Two of these keys cross at right angles and centre a small gripper on its machine plate. The gripper has crossed keyways 4.98 mm wide and 2.5 mm deep, 55 and 45 mm long; the plate has matching grooves 5 mm wide, 3 mm deep and 40 mm long, all with their middles on one point. Both keys must lie at the same height, stay in the gripper when it is taken off, and survive repeated fitting in a dry hall; 1,000 are needed a year.

Both keys need the same height at the crossing, so each gives up half its section there. I make one piece with a half lap and turn the second one over, which saves a second part.

The bar is 5 × 5 × 37.5 mm. It stands 2.5 mm out of the gripper, leaves 0.5 mm under it in the plate's groove, and ends 1.25 mm short of the groove at each end. Its 5 mm width is 0.02 mm over the gripper's keyway, so it presses in and stays.

The lap is 2.6 mm deep and 5.6 mm wide. Two laps leave a 0.2 mm gap in height and 0.3 mm at each side, so the keys locate on their keyways and never on each other.

C45 is hard enough for repeated fitting. Both flanks are milled from one zero, because they do the locating. The ends have 1 mm corners, the long edges 0.3 mm chamfers, and the key is blackened.

CAD program (CadQuery, mm):

```python
"""Centring key."""

import cadquery as cq

KEY_L, KEY_W, KEY_H, KEY_R, KEY_EDGE = 37.5, 5, 5, 1, 0.3
LAP_W, LAP_DEPTH = 5.6, 2.6

key = (
    cq.Workplane("XY")
    .box(KEY_L, KEY_W, KEY_H)
    .edges("|Z")
    .fillet(KEY_R)
    .faces("<Z or >Z")
    .edges()
    .chamfer(KEY_EDGE)
    .faces(">Z")
    .workplane(origin=(0, 0, 0))
    .rect(LAP_W, 2 * KEY_W)
    .cutBlind(-LAP_DEPTH)
)

result = key
```
